A plastic parcel tray is carried by two steel arms that both stand ahead of its middle, and something must spread their support backward to at least 25 mm behind that middle. Measured from the tray's middle, x forward and y left, the arms' flat tops are 8 mm wide at x = 56 and 119; each has M5 threads at y = -64 and 22 and a 4 mm dowel at y = 8 that stands 3 mm proud. The tray's underside lies 4 mm above the arms, 10 mm steel bushes press down round the four screws, and the tray takes its position from this part's edge; the load is a 49 N parcel tipped to 70 degrees, and 2,500 are needed a year.

With only 4 mm between arms and tray, a flat sheet is the obvious form: 3 mm aluminium, laser-cut, which leaves 1 mm for pads under the tray. It measures 178 x 112 with 8 mm corners and reaches back to x = -46.

If the whole 49 N sat 33 mm behind the tray's middle, the section at the front of the rear opening would see 49 x 0.0635 = 3.1 Nm. There 65 mm of width is left, so the stress is about 32 MPa, well below yield. That leaves room for two lightening openings of 37 x 47.

The rear arm's holes are round: 5.5 for the screws and 4.2 for the dowel. The front arm's are 2 mm longer along x, so the arms' spacing may vary without forcing the dowels. The dowels set the plate's position before any screw goes in, but they don't hold it down: its centre of gravity lies at x = 41, 11 mm behind the rear arm's edge, so a hand must keep its front down until the tray is on.

The part in build123d (millimetres):

```python
"""Tray plate. Spreads the load between the arms and toward the tray's middle. It hangs on a dowel in each arm, and its edge locates the tray."""

from build123d import *

ARM_X, TRAY_SCREW_Y = (56, 119), (-64, 22)
PLATE_T, PLATE_FROM, PLATE_EDGE, PLATE_R = 3, -33, 13, 8
PLATE_DOWEL_Y = 8
PLATE_SLOT = 2
DOWEL = 4


def rounded(width, height, radius):
    """A rectangle with round corners; with the radius at half its width, a slot."""
    with BuildSketch(mode=Mode.PRIVATE) as face:
        if 2 * radius < min(width, height):
            RectangleRounded(width, height, radius)
        else:
            SlotOverall(max(width, height), min(width, height), 90 * (height > width))
    return face.sketch


def plate_outline(grow=0.0):
    (near, far), edge = TRAY_SCREW_Y, PLATE_EDGE + grow
    return Pos((PLATE_FROM + ARM_X[1]) / 2, (near + far) / 2) * rounded(ARM_X[1] - PLATE_FROM + 2 * edge, far - near + 2 * edge, PLATE_R + grow)


width, y = TRAY_SCREW_Y[1] - TRAY_SCREW_Y[0], sum(TRAY_SCREW_Y) / 2
with BuildPart() as plate:
    with BuildSketch():
        add(plate_outline())
        with Locations((sum(ARM_X) / 2, y), (12, y)):
            RectangleRounded(ARM_X[1] - ARM_X[0] - 2 * PLATE_EDGE, width - 3 * PLATE_EDGE, PLATE_R, mode=Mode.SUBTRACT)
        for at, d in (*((y, 5.5) for y in TRAY_SCREW_Y), (PLATE_DOWEL_Y, DOWEL + 0.2)):
            with Locations((ARM_X[0], at)):
                Circle(d / 2, mode=Mode.SUBTRACT)
            with Locations((ARM_X[1], at)):
                SlotCenterToCenter(PLATE_SLOT, d, mode=Mode.SUBTRACT)
    extrude(amount=PLATE_T)

result = plate.part
```
